- Gives a small aircraft's tailplane its section and carries one elevator hinge.
- Datum: the leading edge; y aft, z = 0 in the chord plane.
- Skins: symmetrical section, 375 mm chord, 8.5 % thick; 0.8 mm plastic, bonded to the rib's edges.
- Nose: a bonded strip fills the first 12 mm.
- Spar: round tube of 14 mm at y = 100.
- Cable: the elevator servo's lead, 2.8 mm thick, runs along the span at y = 130, through the starboard one of an aircraft's two ribs.
- Rear: a thin channel closes the skins with its front face at y = 248.7. The hinge rod, 3 mm, lies behind it at y = 263; the channel can be slotted.
- Load: the elevator's servo can push 160 N fore and aft, shared by at least two hinges, so 80 N here.
- Sun-warmed, some damp.
- 80 a year.

A flat outline with a few holes is quick work for the laser, so I cut the rib from 3 mm birch plywood and varnish it. The skins bond well to it.

Its body starts 12.5 mm behind the leading edge, clear of the nose strip, and ends just ahead of the channel. From there a tongue 12 mm high passes through the channel to the hinge and ends in a 6 mm radius round a 3.2 mm hole. The 80 N run along the tongue. On the rod they press with 80 / (3 x 3) = 9 MPa, and beside the hole with 3 MPa; plywood bears both.

The spar's hole is 14.3 mm and stays unbonded, so that the rib can slide on the tube as the warm skins grow. Two long windows, ahead of the spar and behind it, take out weight and leave rims of at least 4 mm for the skins. The rear one, from y = 115 to 213, also lets the servo's lead through.

CAD program (build123d, mm):

```python
"""Stabiliser rib. X runs aft, with the leading edge at X = 1645; Y is the height over the chord plane, and Z runs through the thickness."""

import math
from build123d import *

SKIN = 0.8
GLUE, PARTING = 0.1, 0.08  # bond line; half of it where two skins meet edge to edge
TAIL_FOIL = (0.085, 0)
STAB_LE = 1645
STAB_CHORD = 375


def cos(degrees):
    return math.cos(math.radians(degrees))


def foil_point(chord, foil, side, u, inset=0.0):
    """A point (y from the leading edge, z) on the upper (1) or lower (-1) face of an aerofoil; u runs from 0 at the nose to 1."""
    def outside(u):
        s = 1 - cos(90 * u)
        half = 5 * foil[0] * (0.2969 * math.sqrt(s) - 0.126 * s - 0.3516 * s ** 2 + 0.2843 * s ** 3 - 0.1036 * s ** 4)
        camber = foil[1] * (1 - ((s - 0.4) / (0.4 if s < 0.4 else 0.6)) ** 2)
        return chord * s, chord * (camber + side * half) + side * (PARTING + SKIN * s)

    (y, z), (y0, z0), (y1, z1) = outside(u), outside(max(u - 1e-4, 0)), outside(u + 1e-4)
    if u <= 0 or u >= 1:
        return (inset, z) if u <= 0 else (y, z - side * inset)
    run = math.hypot(y1 - y0, z1 - z0)
    return y + side * inset * (z1 - z0) / run, z - side * inset * (y1 - y0) / run


SHARES = [(k / 22) ** 1.3 for k in range(23)]


def foil_points(station, side, inset=0.0, short=0.0, flat=False):
    """One face of the section at a station (x, leading edge, chord, foil), ending so far short of the trailing edge."""
    x, nose, chord, foil = station
    last = math.degrees(math.acos(short / chord)) / 90
    points = [foil_point(chord, foil, side, last * u, inset) for u in SHARES]
    return [Vector(nose + y, z) if flat else Vector(x, nose + y, z) for y, z in points]


def foil_outline(station, inset=0.0, short=0.0, flat=False):
    upper, lower = (foil_points(station, side, inset, short, flat) for side in (1, -1))
    curve = Edge.make_spline([*upper[:1:-1], (upper[0] + lower[0]) / 2, *lower[2:]], parameters=[*(-u for u in SHARES[:1:-1]), 0, *SHARES[2:]])
    return Wire([curve, Edge.make_line(lower[-1], upper[-1])])


def height(station, side, y, inset=0.0):
    """The z of a station's upper or lower face at y."""
    _, nose, chord, foil = station
    return foil_point(chord, foil, side, math.degrees(math.acos(1 - (y - nose) / chord)) / 90)[1] - side * inset if y > nose else 0


def stab_station(x):
    return x, STAB_LE, STAB_CHORD, TAIL_FOIL


RIB = 3
NOSE_LAP = 11
FIT = 0.15  # round the spar's tube
BIG_ROUND = (14, 0.9)
TAIL_FLAP_CHORD = 112
COVE = 8
HINGE_ROD = 3
TONGUE_R = 6
CHANNEL_DEPTH = 6
STAB_SPAR_Y = 1745


def strip(x0, x1, y0, y1, radius=0.0, mode=Mode.ADD):
    with Locations(((x0 + x1) / 2, (y0 + y1) / 2)):
        if radius:
            RectangleRounded(abs(x1 - x0), abs(y1 - y0), radius, mode=mode)
        else:
            Rectangle(abs(x1 - x0), abs(y1 - y0), mode=mode)


def discs(spots, d, mode=Mode.SUBTRACT):
    with Locations(*spots):
        Circle(d / 2, mode=mode)


ELEVATOR_HINGE_Y = STAB_LE + STAB_CHORD - TAIL_FLAP_CHORD


def rib_face(station, short, inset=0.0):
    return Face(foil_outline(station, SKIN + GLUE + inset, short, flat=True))


def rib_window(station, y0, y1, rims=(6, 6)):
    """A window between two places along the chord, if there is room for one."""
    top, bottom = min(height(station, 1, y, rims[0]) for y in (y0 + 4, y1 - 4)), max(height(station, -1, y, rims[1]) for y in (y0 + 4, y1 - 4))
    if y1 - y0 > 20 and top - bottom > 8:
        strip(y0, y1, bottom, top, min(top - bottom, y1 - y0) / 2 - 1, Mode.SUBTRACT)


def clear_of_nose_strip(nose):
    strip(nose - 5, nose + NOSE_LAP + 1.5, -40, 40, mode=Mode.SUBTRACT)


def hinge_tongue(y, z):
    strip(y - 20, y, z - TONGUE_R, z + TONGUE_R)
    discs([(y, z)], 2 * TONGUE_R, Mode.ADD)
    discs([(y, z)], HINGE_ROD + 0.2)


CHANNEL_Y = -COVE - 0.3 - CHANNEL_DEPTH  # its web, from the hinge
tongue = True

station = stab_station(0)
with BuildPart() as rib:
    with BuildSketch():
        add(rib_face(station, TAIL_FLAP_CHORD - CHANNEL_Y + GLUE))
        clear_of_nose_strip(STAB_LE)
        discs([(STAB_SPAR_Y, 0)], BIG_ROUND[0] + 2 * FIT)
        rib_window(station, STAB_LE + 30, STAB_SPAR_Y - 15)
        rib_window(station, STAB_SPAR_Y + 15, ELEVATOR_HINGE_Y - 50, (5, 5))
        if tongue:
            hinge_tongue(ELEVATOR_HINGE_Y, 0)
    extrude(amount=RIB / 2, both=True)

result = rib.part
```
